Two 3 mm steel plates form the floor and roof of a robot's open housing. Six posts hold them apart, and three of the six also hold the roof down. This is one of those three.

What it must do:

- Keep the plates 117 mm apart, face to face.
- Take an M3 x 10 screw through each plate, in a 3.4 mm hole.
- Stay within 7 mm of its own axis: the driver board's edge runs there beside one of the three. The plate's edge runs at 11.5 mm.
- Stand 5 N sideways at the roof, its share of the arm's swing torque, and give less than 0.05 mm. The arm is used to study vibration, so the housing must not add its own.
- Allow the roof to be taken off often.

Thirty a year; dry indoor air.

Sway decides the diameter, not strength. A 10 mm bar of 6061 aluminium, 117 mm long and held square at both ends, gives 5 × 117³ / (12 × 69,000 × 491) = 0.02 mm. At 6 mm across it would give 0.15 mm and miss the limit.

The 10 mm bar also leaves a broad ring round each M3 screw, so the ends seat squarely on the plates.

It is bright bar, faced to length and tapped in a lathe, with nothing but chamfers cut on its outside. Each end has 9 mm of M3 thread. The screw passes 3 mm of plate and engages 7 mm, more than twice its diameter, which suits aluminium threads that are used often. The edges have 0.5 mm chamfers.

CAD program (FreeCAD, mm):

```python
"""Pillar."""

import FreeCAD as App
import Part
from FreeCAD import Vector

PITCH = {2: 0.4, 3: 0.5, 4: 0.7, 5: 0.8, 8: 1.25}  # ISO 261 coarse threads
TAP_RUNOUT = 4  # pitches drilled beyond a blind thread
DRILL_POINT = 0.3  # height of a drill's point, per diameter
LEAD_IN = 0.5  # chamfer on shaft ends, spigots and bores
PILLAR_L = 117
PILLAR_D = 10
PILLAR_TAP = 9
FLIP = App.Placement(Vector(0, 0, 0), App.Rotation(Vector(1, 0, 0), 180))


def blind_tap(d, depth):
    """Blind tapped hole that enters at z = 0 and runs down."""
    core, floor = d - PITCH[d], -depth - TAP_RUNOUT * PITCH[d]
    point = DRILL_POINT * core
    thread = Part.makeCylinder(d / 2, depth, Vector(0, 0, -depth))
    drill = Part.makeCylinder(core / 2, -depth - floor, Vector(0, 0, floor))
    tip = Part.makeCone(0, core / 2, point, Vector(0, 0, floor - point))
    return thread.multiFuse([drill, tip]).removeSplitter()


pillar = Part.makeCylinder(PILLAR_D / 2, PILLAR_L)
pillar = pillar.makeChamfer(LEAD_IN, [e for e in pillar.Edges if isinstance(e.Curve, Part.Circle)])
for end in (App.Placement(Vector(0, 0, PILLAR_L), App.Rotation()), FLIP):
    pillar = pillar.cut(blind_tap(3, PILLAR_TAP).transformed(end.toMatrix()))

result = pillar
Part.show(result)
```
